- Six of these set the rest position of the ejector plate in an injection mould base, so 600 are needed a year.
- Each sits in a 16 mm H7 bore that runs through the 30 mm bottom plate, which is unhardened steel. The bore's mouth is chamfered to 17 mm.
- The ejector plate must come to rest 4 mm above the bottom plate's face, leaving space for dirt.
- At four of the six, an 18 mm screw recess in the ejector plate is centred 23.9 mm from the bore's axis. The button should bear on whole steel beside it.
- The plate lands on every moulding cycle. Pull-back force is 50 kN in all, and one button may meet it first.
- In the machine the bore lies level, so weight does not keep the button in. Grease and oil are present.
- A platen covers the bottom plate's far face.

A 4 mm head gives the dirt gap directly, and a 16 mm stem locates it. Both are round, so the button is turned from C45 bar. It is then hardened to 45 HRC, because a dented head would lower the rest position, and ground.

The head is 25 mm across, which stops about 2 mm short of the screw recess. If one button takes the full 50 kN, the ring under its head presses on the bottom plate with 50,000 / 264 = 190 MPa, which plain steel plate can carry.

Only the fit holds the button in a level bore. The stem is ground to r6, which makes it 0.005 to 0.034 mm tight. It is 16 mm long, well short of the platen, and a punch can drive it out through the rest of the bore.

A groove 2 mm wide and 1 mm deep under the head gives the grinding wheel room to run out, so the head seats flat. The stem's end has a 1 mm chamfer to start it in the bore.

CAD program (build123d, mm):

```python
"""Stop button."""

from build123d import *

DIRT_GAP = 4
PRESS = {16: 0.034, 25: 0.041,  # H7/r6, stem drawn at its upper limit: the fit alone keeps the button (16) in the bottom plate
         35: 0.021, 48: 0.025}  # H7/m6; the sizes from 25 up are for other parts of the mould
BREAK, GROOVE_R = 1, 1
BUTTON_D, BUTTON_H, BUTTON_STEM, BUTTON_STEM_L = 25, DIRT_GAP, 16, 16
UP = (Align.CENTER, Align.CENTER, Align.MIN)
DOWN = (Align.CENTER, Align.CENTER, Align.MAX)


def ring_groove(d, z):
    with BuildSketch(Plane.XZ) as section, Locations((d / 2 - GROOVE_R, z)):
        SlotOverall(d, 2 * GROOVE_R, align=(Align.MIN, Align.CENTER))
    revolve(section.sketch, mode=Mode.SUBTRACT)


def rims(part, *levels):
    return [edge for level in levels for edge in part.edges().group_by(Axis.Z)[level]]


with BuildPart() as part:
    Cylinder(BUTTON_D / 2, BUTTON_H, align=UP)
    Cylinder((BUTTON_STEM + PRESS[BUTTON_STEM]) / 2, BUTTON_STEM_L, align=DOWN)
    chamfer(rims(part, 0, -1), BREAK)
    ring_groove(BUTTON_STEM, -GROOVE_R)

result = part.part
```
